- Seals a robot vacuum's removable dust bin to the duct of its blower. Datum: lower edge of the duct's opening, in the plane of its mouth; heights in mm.
- Duct mouth: opening 40 wide, 0 to 10.9 high; rim 2 wide at the sides and top, 2.2 below.
- The bin's face stops 2.1 in front of the mouth at its foot and 2.4 at its top, as the two lean apart by 0.6° each. Latch play lets it back off by about 0.4.
- Its air port runs from 1.4 to 10.9, and is 40 wide at its foot and 38.8 at its top. A seam between bin and lid runs at 1.4, and the lid's top is at 12.9.
- The robot's roof is at 14.4.
- Suction up to 2,500 Pa. The bin comes in square to the mouth, by hand, about once a day.
- The push on the bin should stay under 10 N.
- 50,000 a year.

Something soft has to fill 2.1 to 2.8 mm. Foam 3 mm thick is squeezed by 0.9 mm at best. When the latch has used up its play, about 0.5 is left at the foot and only 0.2 along the top. That reserve is small and has to be tested with worn latches.

A soft polyurethane foam gives about 15 kPa at a quarter of its thickness. Here 0.9 of 3 mm is 30%, so about 18 kPa in proportion. Even over the frame's whole 341 mm² that is only 6.1 N, well under the limit, and it is seven times the suction's pressure. Once the latch has used up its play, 0.5 mm or 17% leaves about 10 kPa at the foot, four times the suction, but 0.2 mm or 7% leaves only about 4 kPa along the top, less than twice the suction.

The frame is 44.8 × 16 mm, glued to the duct, so it is not knocked about when the bin is emptied. Its opening is 40 × 9.4 mm.

The lower bar runs from −2.2 to 1.4 and meets the bin just under the seam. Its lowest 2.2 mm are backed by the duct's rim, over the rim's whole depth, and the other 1.4 mm hang over the opening. A bar that ended at −1 would have only 1 mm of rim behind it, and a frame glued 1 mm too high would lose that backing altogether; this one would keep 1.2 mm. The top bar is 3 mm wide and ends 0.6 mm below the roof.

A flat frame like this is die-cut from sheet.

The model, in OpenSCAD:

```openscad
// Port gasket. x runs across the duct's mouth, y up, and z from the mouth toward the bin.
// The lower edge of the duct's opening lies at y = 58.6, and its middle at x = -96.

$fn = 96;

PORT_Y = [-116, -76];
PORT_Z = [60, 69.5];
DUCT_Z = [56.4, 71.5];  // outer edges of the duct's rim
BIN_Z = [19.5, 71.5];
FOAM_T = 3;

module rect(x0, x1, y0, y1, r) {
    offset(r) offset(delta = -r)
        translate([x0, y0]) square([x1 - x0, y1 - y0]);
}

linear_extrude(FOAM_T)
    difference() {
        rect(PORT_Y[0] - 2.4, PORT_Y[1] + 2.4, DUCT_Z[0], BIN_Z[1] + 0.9, 1);
        rect(PORT_Y[0], PORT_Y[1], PORT_Z[0], PORT_Z[1] - 0.1, 1);
    }
```
